Each drive wheel of an indoor robot turns on a 20 mm hub in two 20 x 32 x 7 ball bearings. The hub is a light press fit in both inner rings and is pushed in from one end during assembly. Needed: the piece that sits between the inner rings, 600 a year.

- The outer rings are held 4 mm apart by a ring of 28 mm bore, which stands still.
- The inner rings must be held the same 4 mm apart.
- The inner rings' faces end at about 23.8 mm diameter.
- It turns with the hub and carries only the pressing force along the axis.
- Dry, shielded from most dust.

Without this piece, pushing the hub through the first inner ring would send the force across the balls. The sleeve passes it on to the second inner ring, which must itself rest on a support tube in the press: the sleeve can't hold that ring back.

Its length has to equal the outer spacer's 4 mm, so both faces are turned square. Aluminium is enough: inside its chamfers each face still has about 65 mm², so even 1,000 N of pressing gives 15 MPa.

The 20.1 mm bore slides over the hub without adding a third tight fit. The 23.6 mm outside stays within the inner ring's face and leaves 2.2 mm to the fixed spacer round it. Small chamfers of 0.4 mm at the edges help the hub to enter. It is cut from tube, which leaves little to bore.

The part in build123d (millimetres):

```python
"""Wheel sleeve."""

from functools import cache
from build123d import *

LEAD = 0.4  # lead-in chamfer of seats and spigots
WHEEL_BEARING = (20, 32, 7)
WHEEL_SPACER = 4


def section(points):
    """Half a section for a revolve about z, from (radius, z) corners."""
    with BuildSketch(Plane.XZ) as sketch:
        Polygon(*points, align=None)
    return sketch.sketch


def steps(*rows):
    """The corners of a row of diameters (d, from z, to z), each with a lead-in at its free edges."""
    points = []
    for k, (d, z0, z1) in enumerate(rows):
        r, before, after = d / 2, k and rows[k - 1][0], k + 1 < len(rows) and rows[k + 1][0]
        points += [(r - LEAD, z0), (r, z0 + LEAD)] if d > before else [(r, z0)]
        points += [(r, z1 - LEAD), (r - LEAD, z1)] if d > after else [(r, z1)]
    return points


def bore(*rows):
    """The corners of a row of bores, with a lead-in at both mouths."""
    points = [(d / 2, z) for d, *ends in rows for z in ends]
    (r0, z0), (r1, z1) = points[0], points[-1]
    return ([(r0 + LEAD, z0), (r0, z0 + LEAD)] if r0 else points[:1]) + points[1:-1] + ([(r1, z1 - LEAD), (r1 + LEAD, z1)] if r1 else points[-1:])


def turned(outside, inside=None):
    """The half section between an outside and a bore, both listed upward."""
    return section(outside + (inside or [(0, outside[0][1]), (0, outside[-1][1])])[::-1])


HUB_SHOULDER = 23.6
WHEEL_SLEEVE = steps((HUB_SHOULDER, 0, WHEEL_SPACER)), bore((WHEEL_BEARING[0] + 0.1, 0, WHEEL_SPACER))  # between the inner rings: no press goes through the balls


@cache
def make_wheel_sleeve():
    with BuildPart() as sleeve:
        revolve(turned(*WHEEL_SLEEVE), Axis.Z)
    return sleeve.part


result = make_wheel_sleeve()
```
